Two joysticks steer a backhoe from one tower. This part is the rod between a joystick's crank and its knob.

- It stands on the edge of a 12 mm thick steel crank, 35 mm from the crank's pivot and 47 mm from the tower's centre plane, and leans 22 degrees towards the operator.
- The stick also rocks 11.3 degrees inward, about an axis 16 mm below the pivot. The other stick mirrors it.
- With both pushed inward, at least 95 mm must stay free between the knobs.
- Two shorter levers stand between the sticks, up to 46 mm from the centre plane.
- The knob is a 40 mm ball on an M10 stud 12 mm long; its centre belongs 240 to 300 mm above the pivot.
- A rough hand pushes with 100 N at the knob.
- Rain and mud. 800 a year.

Straight rods would collide: at knob height the inward rock moves each one 54 mm, and they start only 47 mm from the centre. So the rod is cranked outward by 85 mm, which leaves 110 mm between the knobs when both are pushed in. The crank starts 35 mm above the foot and runs at 45 degrees, so the stick is well outside the shorter levers at the height of their grips.

It is 14 mm S355 bar, bent twice with one 25 mm radius, welded to the crank and then zinc plated. 100 N at 248 mm gives 25 Nm, or 92 MPa. The diameter also leaves 2 mm of wall round the M10 thread in its end. That thread is 15 mm deep for a 12 mm stud, with a core hole to 18 mm for the tap's point.

CAD program (CadQuery, mm):

```python
"""Stick, drawn upright. The origin is the centre of its foot on the crank's edge, 35 mm from the pivot; Z runs up the rod and +X points outward."""

from math import cos, radians, sin, tan
import cadquery as cq

# a rod that is cranked outward
d, r, straight, out, angle, top = 14, 25, 35, 85, 45, 230
knob_stud = 10
knob_stud_len = 12

a = radians(angle)
upper = straight + out / tan(a)  # height of the upper bend's corner
t = r * tan(a / 2)  # from a corner to the ends of its arc

handle_path = (
    cq.Workplane("XZ")
    .moveTo(0, 0)
    .lineTo(0, straight - t)
    .tangentArcPoint((t * sin(a), straight + t * cos(a)), relative=False)
    .lineTo(out - t * sin(a), upper - t * cos(a))
    .tangentArcPoint((out, upper + t), relative=False)
    .lineTo(out, top)
)

body = cq.Workplane("XY").circle(d / 2).sweep(handle_path)

result = (
    body.faces(">Z")
    .workplane(origin=(out, 0, top))
    .cboreHole(knob_stud - 1.5, knob_stud, knob_stud_len + 3, depth=knob_stud_len + 6)
)
```
